Carries a robot hand's swinging thumb and the crank that swings it. Coordinates from the hand's base centre: x to the thumb, y to the back, z up.
- Frame: face at y −12.5, ending at x 5.3. M2.5 threads at (x, z) (−4.5, 125.2), (2, 132.5), (2, 139.8). 3.01 mm dowels, standing out 4 mm, at (2.4, 125.2), (−4.8, 139.8).
- Thumb shaft: upright at (27, −12), 5.02 mm, held firmly. The thumb's fork turns on it, with bearing faces at z 128.9 and 137.1. The thumb points from −17° to −105° and needs stops just beyond. The fork's web, which meets them, is 12 mm wide and begins 6 mm from the shaft's axis.
- Crank: upright at (13, −12.8), in a 7.22 × 3 mm bush whose floor is at z 133.45.
- Motor mount: stands at z 136 on 2.01 mm dowels at (10.7, −7), (15.3, −7), with M2 screws at (7.8, −7.6), (18.2, −7.6).
- Grip twist on the frame: 6.9 N m.
- 200 a year.

Shaft, crank and mount must agree closely, so one milled piece holds all three, with their holes reamed in one set-up.

The dowels are 16.3 mm apart and take the twist: 6.9 / 0.0163 = 423 N each. Their holes are 3.04 mm, which allows for scatter in the distance.

The arm is 5.8 mm thick. Where the bush seat and a dowel hole lie side by side, about 7.6 mm of its width is left, so the full twist makes 6900 / (7.6 × 5.8² / 6) = 162 MPa. At the root a heel 15 mm high reaches round the frame's edge, and the front swells beside the screw heads. I still expect local peaks near 340 MPa there, to be tested. That rules out 6061 and leads to 7075.

At the shaft the arm thickens to 8 mm, z 129 to 137, which leaves the fork 0.2 mm of end play. The shaft is pressed into a 5 mm bore. An ear beside it and the neck in front stop the thumb at the ends of its swing.

CAD program (build123d, mm):

```python
"""Thumb post. It carries the whole swing: shaft, crank and motor mount stand in holes that are reamed in one set-up."""

import math
from build123d import *

PIN_LEAD_IN = 0.3
FINGER_PITCH = 19.2
FINGER_MID = 2.6
PIN_D = 2
DOWEL_ROOM = 0.04  # the post's holes for the frame's dowels are reamed so much larger, for the scatter of the pins' distance
BUSH_D = 7.2
BUSH_LIP_D = 6.4
SEAT_MOUTH = 7.8
SWING_AT = (27, -12)
YOKE_LUG_R = 5
STOP_EAR, STOP_NECK = (6.5, 37, 2), -16  # the fork's web meets the post 2 degrees beyond each end of the swing
POST_Z = (129, 137)
ARM_Z, ARM_BOSS_R, ARM_STEP = (130.2, 136), 6, ((19.4, -17), (21.5, -3))  # the post's arm is thinner than the block at its end
SWING_MOTOR_AT = (13, -12.8)
SWING_SEAT = 2.55
WORM_SCREW = 5.2
PIVOT_D = 5
PIVOT_MOUTH = 5.5
BRACKET_X, BRACKET_FRONT, POST_FOOT_Z, POST_HEEL_X = -8, -17, (122, 143), 8.6
POST_HEEL_BACK, POST_HEEL_R = -10, 2  # the heel stands below and above the arm's root, and reaches round the frame's edge
POST_SWELL_X, POST_SWELL = 4.4, (9.6, -17.5, 3)  # the root swells forward beside the screws' heads
POST_SCREWS, POST_DOWELS = ((-4.5, 125.2), (2, 132.5), (2, 139.8)), ((2.4, 125.2), (-4.8, 139.8))  # the dowels take the twist of the thumb's grip
POST_DOWEL = 3
DOWEL_PILOT = 2.85
DOWEL_DEPTH = 4.1  # frame and post are reamed so deep, which holds the dowels captive
ARM_LEFT, ARM_BACK = 5.6, -3  # the arm reaches back beside the frame, and carries the motor mount there
MOUNT_DOWEL_AT = (2.3, 5.8)
FRAME_FRONT = -12.5
GAP_X = [FINGER_MID + k * FINGER_PITCH for k in (-1, 0, 1)]
SPINE_W = 5.4
FRAME_EDGE_X = GAP_X[1] + SPINE_W / 2
CLEAR = {1.6: 1.8, 2: 2.2, 2.5: 2.7, 3: 3.4, 6: 6.6}


def turned(point, degrees):
    c, s = math.cos(math.radians(degrees)), math.sin(math.radians(degrees))
    return point[0] * c - point[1] * s, point[0] * s + point[1] * c


def plus(a, b):
    return a[0] + b[0], a[1] + b[1]


def heading(a, b):
    return math.degrees(math.atan2(b[1] - a[1], b[0] - a[0]))


def chained(corners):
    """A face from corners (start, middle, end), joined by straight lines; a sharp corner has no middle."""
    edges = []
    for (start, middle, end), following in zip(corners, corners[1:] + corners[:1]):
        if middle:
            edges.append(Edge.make_three_point_arc(start, middle, end))
        if math.dist(end, following[0]) > 1e-6:
            edges.append(Edge.make_line(end, following[0]))
    face = Face(Wire(edges))
    return face if face.normal_at().Z > 0 else -face


def outline(*points):
    """A polygon; a third number rounds that corner."""
    corners = []
    for before, here, after in zip(points[-1:] + points[:-1], points, points[1:] + points[:1]):
        at, radius = Vector(here[:2]), here[2] if len(here) > 2 else 0
        a, b = (Vector(before[:2]) - at).normalized(), (Vector(after[:2]) - at).normalized()
        half = math.acos(a.dot(b)) / 2
        spots = (at + a * radius / math.tan(half), at + (a + b).normalized() * radius * (1 / math.sin(half) - 1), at + b * radius / math.tan(half)) if radius else (at, None, at)
        corners.append(tuple(p if p is None else (p.X, p.Y) for p in spots))
    return chained(corners)


def around(*circles):
    """The outline that runs anticlockwise round circles (u, v, radius); a negative radius is a hollow, 0 a corner."""
    normals = [heading(a, b) - math.degrees(math.acos((a[2] - b[2]) / math.dist(a[:2], b[:2]))) for a, b in zip(circles, circles[1:] + circles[:1])]
    corners = []
    for (u, v, radius), come, go in zip(circles, normals[-1:] + normals[:-1], normals):
        sweep = (go - come) % 360 - (360 if radius < 0 else 0)
        spots = [plus((u, v), turned((radius, 0), come + sweep * k / 2)) for k in range(3)]
        corners.append((spots[0], spots[1] if radius else None, spots[2]))
    return chained(corners)


def box_outline(u0, u1, v0, v1, radius=0):
    return outline((u0, v0, radius), (u1, v0, radius), (u1, v1, radius), (u0, v1, radius))


def along_z(face, z0, z1, mode=Mode.ADD):
    extrude(Plane.XY.offset(z0) * face, z1 - z0, dir=(0, 0, 1), mode=mode)


def rod(at, way, d, length):
    return Solid.make_cylinder(d / 2, length, Plane(at, z_dir=way))


def hole(at, way, d, depth, mouth=0):
    """A hole from a face inward; mouth is the diameter of its chamfer or countersink."""
    add(rod(at, way, d, depth), mode=Mode.SUBTRACT)
    if mouth:
        add(Solid.make_cone(mouth / 2, d / 2, (mouth - d) / 2, Plane(at, z_dir=way)), mode=Mode.SUBTRACT)


MOUNT_SCREWS = [plus(SWING_MOTOR_AT, (side * WORM_SCREW, WORM_SCREW)) for side in (-1, 1)]  # through post and mount into the gear motor
MOUNT_DOWELS = [plus(SWING_MOTOR_AT, (side * MOUNT_DOWEL_AT[0], MOUNT_DOWEL_AT[1])) for side in (-1, 1)]


def post_plan():
    reach, angle, ear = STOP_EAR
    return around((BRACKET_X, BRACKET_FRONT, 0), (POST_SWELL_X, BRACKET_FRONT - 2.1, -2.1), POST_SWELL, (*SWING_MOTOR_AT, ARM_BOSS_R), (19.6, STOP_NECK - 2.1, -2.1), (*SWING_AT, YOKE_LUG_R),
                  (*plus(SWING_AT, turned((reach, 0), angle)), ear), (20, ARM_BACK - 2, 2), (ARM_LEFT + 2, ARM_BACK - 2, 2), (ARM_LEFT, FRAME_FRONT, 0), (BRACKET_X, FRAME_FRONT, 0))


def post_block():
    return (post_plan() & outline(ARM_STEP[0], (40, -20), (40, 0), ARM_STEP[1])).face()


def post_heel():
    return (post_plan() & box_outline(-20, POST_HEEL_X, -30, POST_HEEL_BACK, POST_HEEL_R)).face()


with BuildPart() as post:
    along_z(post_plan(), *ARM_Z)
    along_z(post_block(), *POST_Z)
    along_z(post_heel(), POST_FOOT_Z[0], POST_Z[1])
    along_z(box_outline(BRACKET_X, FRAME_EDGE_X, BRACKET_FRONT, FRAME_FRONT), ARM_Z[1], POST_FOOT_Z[1])
    hole((*SWING_MOTOR_AT, ARM_Z[1]), (0, 0, -1), BUSH_D, SWING_SEAT, SEAT_MOUTH)
    hole((*SWING_MOTOR_AT, ARM_Z[1]), (0, 0, -1), BUSH_LIP_D, 10)
    hole((*SWING_AT, POST_Z[1]), (0, 0, -1), PIVOT_D, 10, PIVOT_MOUTH)
    for screw_at, dowel_at in zip(MOUNT_SCREWS, MOUNT_DOWELS):
        hole((*screw_at, ARM_Z[1]), (0, 0, -1), CLEAR[2], 10)
        hole((*dowel_at, ARM_Z[1]), (0, 0, -1), PIN_D, 10, PIN_D + 2 * PIN_LEAD_IN)
    for x, z in POST_SCREWS:
        hole((x, FRAME_FRONT, z), (0, -1, 0), CLEAR[2.5], 5)
    for x, z in POST_DOWELS:
        hole((x, FRAME_FRONT, z), (0, -1, 0), POST_DOWEL + DOWEL_ROOM, DOWEL_DEPTH, POST_DOWEL + 2 * PIN_LEAD_IN)
        hole((x, FRAME_FRONT, z), (0, -1, 0), DOWEL_PILOT, 5)

result = post.part
```
